In a two-speed gearbox, a belt pulley runs loose on a shaft and drives a sliding gear through this one. Heights count from the pulley's end face, z = 0, upward.

- Pulley: printed, 35 across at this end, bore 13.92. It takes three M3 screws from above on a 12 radius, and turns with this gear.
- Mating gear: module 0.8, 48 teeth, 20 degrees, 6 wide, centres 38.4 apart, at z = 0 to 6. It slides in from above with both shafts almost at rest, and must find its way into mesh. Its own tooth ends are pointed 1.3 deep.
- A flanged bearing, 14 outside with a 15 flange, 3 wide below the flange, supports this end. The flange rests at z = 6.
- The shaft within is 8 over its corners and turns at another speed.
- Ratio 1:1; peak torque 1.5 N m at up to 1145 rpm.
- Greased, indoors; 4 a year.

A 1:1 ratio at 38.4 centres fixes 48 teeth, 40 over the tips. The tooth force is 1.5 N m / 19.2 mm = 78 N. Over the 3.4 mm where both gears have full teeth, that is about 70 MPa at the root, modest for 7075-T6. Hard anodising is there for wear, as the gears slide into each other.

The blank is turned with bearing seat and tip diameter in one chucking, so the teeth run true to the bearing, and then it is hobbed. The seat is 13.99 and 4 deep. Below it the bore narrows to 11.8, which clears the turning shaft. A 13.9 pilot, 2 long, centres the gear in the pulley.

Three countersunk holes keep the M3 heads below the face and clear of the bearing's flange. A 90 degree vee, 1.3 deep along each gap, points the upper tooth ends, so the sliding gear turns into line instead of landing face to face.

The model, in build123d:

```python
"""Loose gear. Screwed to the loose pulley; its bore takes the upper of their two bearings"""

import math
from build123d import *

def polar(start, length, angle):
    """The point that lies length from start, at angle to +x."""
    return start[0] + length * math.cos(math.radians(angle)), start[1] + length * math.sin(math.radians(angle))


CHAMFER = 0.3
M3_CLEAR = 3.4
M3_SINK = 6.8
SLEEVE_BORE = 11.8
BEARING_W = 4
BEARING_D = 14
NECK_BEARING_D = 32
SHOE_BEARING_D = 9
TIGHT = 0.01
SEAT_D, NECK_SEAT_D, SHOE_SEAT_D = (d - TIGHT for d in (BEARING_D, NECK_BEARING_D, SHOE_BEARING_D))
MODULE, PRESSURE_ANGLE, FACE = 0.8, 20, 6
LARGE_TEETH, MIDDLE_TEETH, PINION_TEETH = 60, 48, 36
BACKLASH = {LARGE_TEETH: 0.03, MIDDLE_TEETH: 0.08, PINION_TEETH: 0.13}
TOOTH_CHAMFER = 0.4
POINT_DEPTH = 1.3  # a 90 degree vee along each gap points the tooth ends that slide into mesh
LOOSE_PILOT, LOOSE_BOLT_R = 2, 12
UP = (Align.CENTER, Align.CENTER, Align.MIN)
DOWN = (Align.CENTER, Align.CENTER, Align.MAX)
CUT = Mode.SUBTRACT


def profile(*points):
    """A half section through the z axis, from (radius, z) points."""
    with BuildSketch(Plane.XZ) as sketch:
        with BuildLine():
            Polyline(*points, close=True)
        make_face()
    return sketch.sketch


def steps(*rounds, edge=CHAMFER):
    """The (radius, z) outline of (diameter, z from, z to) rounds, with their outer corners broken."""
    points = [(0, rounds[0][1])]
    for k, (d, z0, z1) in enumerate(rounds):
        r = d / 2
        below = k == 0 or rounds[k - 1][0] < d
        above = k == len(rounds) - 1 or rounds[k + 1][0] < d
        points += [(r - edge, z0), (r, z0 + edge)] if below and edge else [(r, z0)]
        points += [(r, z1 - edge), (r - edge, z1)] if above and edge else [(r, z1)]
    return points + [(0, rounds[-1][2])]


def hole(at, d, z0, z1):
    """A round hole along z."""
    with Locations((*at, min(z0, z1))):
        Cylinder(d / 2, abs(z1 - z0), align=UP, mode=CUT)


def countersink(at, d, clear, z, way):
    """A 90 degree countersink in the face at z that looks up (1) or down (-1)."""
    with Locations(Location((*at, z), (90 - 90 * way, 0, 0))):
        Cone(clear / 2, d / 2, (d - clear) / 2, align=DOWN, mode=CUT)


def ring_of(radius, count, start=0):
    return [polar((0, 0), radius, start + 360 * k / count) for k in range(count)]


def half_tooth(radius, module, teeth, backlash):
    """Half the angle that an involute tooth fills at this radius, in degrees."""
    pitch, pressure = module * teeth / 2, math.radians(PRESSURE_ANGLE)
    here = math.acos(min(1, pitch * math.cos(pressure) / radius))
    return math.degrees((math.pi * module / 2 - backlash) / (2 * pitch) + math.tan(pressure) - pressure - math.tan(here) + here)


def tooth_gap(module, teeth, backlash, addendum, dedendum):
    """One gap between involute teeth, centred on +x."""
    pitch = module * teeth / 2
    radii = (pitch - dedendum * module, pitch - 0.1 * module, pitch + (addendum + 0.1) * module)
    left, right = ([polar((0, 0), r, way * (180 / teeth - half_tooth(r, module, teeth, backlash))) for r in radii] for way in (1, -1))
    with BuildSketch() as sketch:
        with BuildLine():
            ThreePointArc(*left)
            ThreePointArc(*right)
            Line(left[0], right[0])
            Polyline(left[2], (radii[2] + module / 2, 0), right[2])
        make_face()
    return sketch.sketch


def spur_teeth(teeth, z):
    """Cuts the gaps of a spur gear whose face begins at z; a tooth stands on +x."""
    gap = tooth_gap(MODULE, teeth, BACKLASH[teeth], 1, 1.25)
    with BuildSketch(Plane.XY.offset(z)) as gaps:
        with PolarLocations(0, teeth, 180 / teeth):
            add(gap)
    extrude(gaps.sketch, FACE, dir=(0, 0, 1), mode=CUT)


def tip_d(teeth):
    return MODULE * (teeth + 2)


def point_r(teeth):
    """Where the vee that points the teeth ends: as deep as the mating tips come."""
    return MODULE * (teeth / 2 - 1)


def point_teeth(teeth, z, way):
    """Points the tooth ends in the face at z that looks up (1) or down (-1)."""
    top = POINT_DEPTH + 0.1
    with BuildPart(mode=Mode.PRIVATE) as vee:
        with BuildSketch(Plane.YZ):
            Polygon((0, 0), (top, top), (-top, top), align=None)
        extrude(amount=3 * MODULE)
        revolve(profile((0, 0), (top, top), (0, top)).rotate(Axis.Z, 90), Axis.Z, 180)
    cutter = Location((point_r(teeth), 0, z - way * POINT_DEPTH), (90 - 90 * way, 0, 0)) * vee.part
    for first in (1, 3):
        with PolarLocations(0, teeth // 2, first * 180 / teeth):
            add(cutter, mode=CUT)


LOOSE_ROUNDS = (BEARING_D - 0.1, -LOOSE_PILOT, 0), (tip_d(MIDDLE_TEETH), 0, FACE)
LOOSE_BOLTS = ring_of(LOOSE_BOLT_R, 3)

with BuildPart() as part:
    revolve(profile(*steps(*LOOSE_ROUNDS, edge=TOOTH_CHAMFER)), Axis.Z)
    hole((0, 0), SLEEVE_BORE, -LOOSE_PILOT, FACE)
    hole((0, 0), SEAT_D, FACE - BEARING_W, FACE)
    countersink((0, 0), SEAT_D + 2 * CHAMFER, SEAT_D - 1, FACE, 1)
    for at in LOOSE_BOLTS:
        hole(at, M3_CLEAR, 0, FACE)
        countersink(at, M3_SINK, M3_CLEAR, FACE, 1)
    spur_teeth(MIDDLE_TEETH, 0)
    point_teeth(MIDDLE_TEETH, FACE, 1)

result = part.part
```
